In a boat's ground drive, a wheel's axle turns a loose link shaft that runs on to a metering roller. A coupling joins the two.

Lengths are from the face of the axle's inboard bearing.

- The axle's end is 8 mm in diameter and reaches 18 mm. It has a 3 mm cross hole at 9 mm.
- The link shaft is 7.5 mm in diameter and starts at 22 mm. Its 3.4 mm cross hole is at 31 mm, and it must be able to swivel a little on its pin.
- Both take 3 x 18 mm spring pins.
- The coupling also stops the axle from sliding outboard, by bearing on the inner ring only, which is 19.2 mm across.
- Torque is limited to 2 N m elsewhere in the line.
- Spray and mud. Five a year.

A plain sleeve does all of this. It is turned from aluminium 6061 bar, 19 mm in diameter and 40 mm long, with an 8 mm reamed bore right through. The axle fits the bore closely; the 7.5 mm link shaft has half a millimetre of room and can tilt on its pin.

The 19 mm outside settles two things. The end face stays within the 19.2 mm inner ring and never rubs on the bearing's seal, and the 18 mm pins lie wholly inside, with no ends to catch a sleeve or weed.

Both 3 mm cross holes are drilled in one jig, 9 mm from each end. An 18 mm pin reaches 5 mm into each 5.5 mm wall. At 2 N m it presses there with 2,000 / 13 = 154 N, or 10.3 MPa, so aluminium is ample.

CAD program (FreeCAD, mm):

```python
"""Coupling."""

import FreeCAD as App
import Part
from FreeCAD import Vector


def turn(outside, inside):
    """A revolve about z. Both outlines are (diameter, z), with z rising."""
    corners = [Vector(d / 2, 0, z) for d, z in [*outside, *inside[::-1]]]
    half = Part.Face(Part.makePolygon([*corners, corners[0]]))
    return half.revolve(Vector(0, 0, 0), Vector(0, 0, 1), 360)


def pin_outline(d, start, end, lead=0.5):
    return [(d - 2 * lead, start), (d, start + lead), (d, end - lead), (d - 2 * lead, end)]


def bore_outline(d, start, end, lead=0.5):
    return [(d + 2 * lead, start), (d, start + lead), (d, end - lead), (d + 2 * lead, end)]


LINE_D = 8
COUPLING_D = 19
COUPLING_L = 40
COUPLING_PIN = 9
COUPLING_OUTSIDE, COUPLING_INSIDE = pin_outline(COUPLING_D, 0, COUPLING_L), bore_outline(LINE_D, 0, COUPLING_L)


def cross_holes(piece, places, d=3):
    for z in places:
        piece = piece.cut(Part.makeCylinder(d / 2, 40, Vector(-20, 0, z), Vector(1, 0, 0)))
    return piece


inboard_hole = 3

sleeve = turn(COUPLING_OUTSIDE, COUPLING_INSIDE)
sleeve = cross_holes(sleeve, [COUPLING_PIN])
sleeve = cross_holes(sleeve, [COUPLING_L - COUPLING_PIN], inboard_hole)

result = sleeve
Part.show(result)
```
